We need a round ear for the side of a toy robot's head, 200,000 a year, two per robot. It closes a hole and gives the head its width; nothing passes through it.

The head is split into a front and a back shell that meet on the ear's axis, so the ear is laid in before the head closes. Distances are from the head's midplane, along that axis:
- hole in the shell: 20.5 mm across, outer surface at about 25.3 mm
- inside, ribs of the back shell leave a gap from 18.6 to 20.1 mm; the outer rib comes no nearer the axis than 10.3 mm
- the ear may reach 37 mm

Children will pull at it, and the toy-safety pull is 90 N. It is in full view from outside, so keep any marks of manufacture inside.

The split head can trap the ear, so it needs no glue or screw. A flange 22.2 mm across and 1.4 mm thick lies in the 1.5 mm gap and can't pass the 20.5 mm hole. If it is pulled, the flange meets the outer rib first, then the shell's edge in front and behind; whether that holds 90 N is to be tested.

At this number it is an ABS injection moulding. The body is a cup, open toward the head, with walls of 1.6 to 1.7 mm over most of its length. A solid plug would sink on its visible face. The core comes out through the open end, and the gate sits on the flange's rim, inside the head. On the foot its stub could jam against the inner rib, as the flange has only about 0.1 mm of play.

Outside the shell the cup steps in a little and ends at 33.5 mm with a bevelled rim. Ten notches in the rim and a shallow dish in the face give it detail. All of them open outward, so the mould needs no slides.

The model, in CadQuery:

```python
"""Ear. Z runs outward along its axis from the foot, which lies 18.6 mm from the head's midplane."""

from math import radians, tan
import cadquery as cq

EAR_D = 20
EAR_IN = 18.6
EAR_STEP = 27.5
EAR_OUT = 33.5
EAR_NOTCHES = 10


def block(x0, x1, y0, y1, z0, z1, draft=0):
    """A box from z0 up to z1; a positive draft narrows it on the way."""
    width, height = x1 - x0, y1 - y0
    by = (z1 - z0) * tan(radians(draft))
    return (
        cq.Workplane("XY", origin=((x0 + x1) / 2, (y0 + y1) / 2, z0))
        .rect(width, height)
        .workplane(offset=z1 - z0)
        .rect(width - 2 * by, height - 2 * by)
        .loft(ruled=True)
    )


def turned(points):
    """A full turn about Z of an outline of (radius, z)."""
    return cq.Workplane("XZ").polyline(points).close().revolve(360, (0, 0, 0), (0, 1, 0))


def make_ear():
    r, high, step = EAR_D / 2, EAR_OUT - EAR_IN, EAR_STEP - EAR_IN
    ear = turned([(r - 1.6, 0), (r + 1.1, 0), (r + 1.1, 1.4), (r + 0.1, 1.4), (r - 0.1, step - 0.4), (r - 0.7, step), (r - 0.8, high - 3),
                  (r - 2.6, high), (4.5, high), (4, high - 0.6), (0, high - 0.6), (0, high - 2.2), (r - 3.8, high - 2.2), (r - 2.4, high - 4),
                  (r - 2.3, step - 0.6), (r - 1.75, step - 1.4)])
    notch = block(r - 2.2, r + 1, -0.8, 0.8, high - 2.6, high + 1, -3)
    for i in range(EAR_NOTCHES):
        ear = ear.cut(notch.rotate((0, 0, 0), (0, 0, 1), i * 360 / EAR_NOTCHES))
    return ear


result = make_ear()
```
